- Keeps a swinging block from lifting off its pivot, while the block still turns freely.
- Datum: the pivot's upper end face, 13.95 diameter, on its axis.
- Pivot end: recess 10 mm across and 2.3 deep, with a tapped M4 hole below it.
- Block: top face 0.15 mm below the datum, 14 mm bore, 29 mm wide, reaching 13.5 mm from the axis at the back.
- Screw: M4 countersunk, head 9 mm across and about 2.5 mm deep. It should not stand proud, as hands pass over it.
- Upward push at the arm: up to 20 N. Lab air, with drips of saline.
- 150 a year.

A plain washer thick enough for the 2.5 mm screw head would stand high on the block. The pivot's recess solves this: the disc is only 1.5 mm thick, but a spigot 2 mm deep under it gives 3.5 mm at the centre, so the head sinks in. The spigot is 9.9 mm across and also centres the disc.

The disc clamps against the pivot's end, not the block, so the 0.15 mm of play remains however hard the screw is tightened. At 24 mm across it overlaps the 14 mm bore by 5 mm all round and stays inside the block's outline. The upper rim has a 0.6 mm chamfer for the fingers. It is turned from stainless 303, which needs no coating, though drips of saline should be wiped off.

CAD program (CadQuery, mm):

```python
"""Swivel disc."""

import cadquery as cq

EDGE = 0.3  # broken edges and lead-ins
CLEAR = {2: 2.2, 2.5: 2.7, 3: 3.4, 4: 4.5, 5: 5.3, 6: 6.2}  # clearance holes
PIVOT_PLAY = 0.05
DISC_D, DISC_T, DISC_SPIGOT_D, DISC_SPIGOT_H, DISC_SINK = 24, 1.5, 10, 2, 9


def turned(*profile):
    """Revolve a half section about z, from (radius, z) corners."""
    return cq.Workplane("XZ").polyline(profile).close().revolve(360, (0, 0), (0, 1))


r, spigot = DISC_D / 2, DISC_SPIGOT_D / 2 - PIVOT_PLAY
disc = (
    turned((0, -DISC_SPIGOT_H), (spigot - EDGE, -DISC_SPIGOT_H), (spigot, EDGE - DISC_SPIGOT_H), (spigot, 0), (r, 0),
           (r, DISC_T - 2 * EDGE), (r - 2 * EDGE, DISC_T), (0, DISC_T))
    .faces(">Z").workplane(origin=(0, 0, DISC_T))
    .cskHole(CLEAR[4], DISC_SINK, 90)
)

result = disc
```
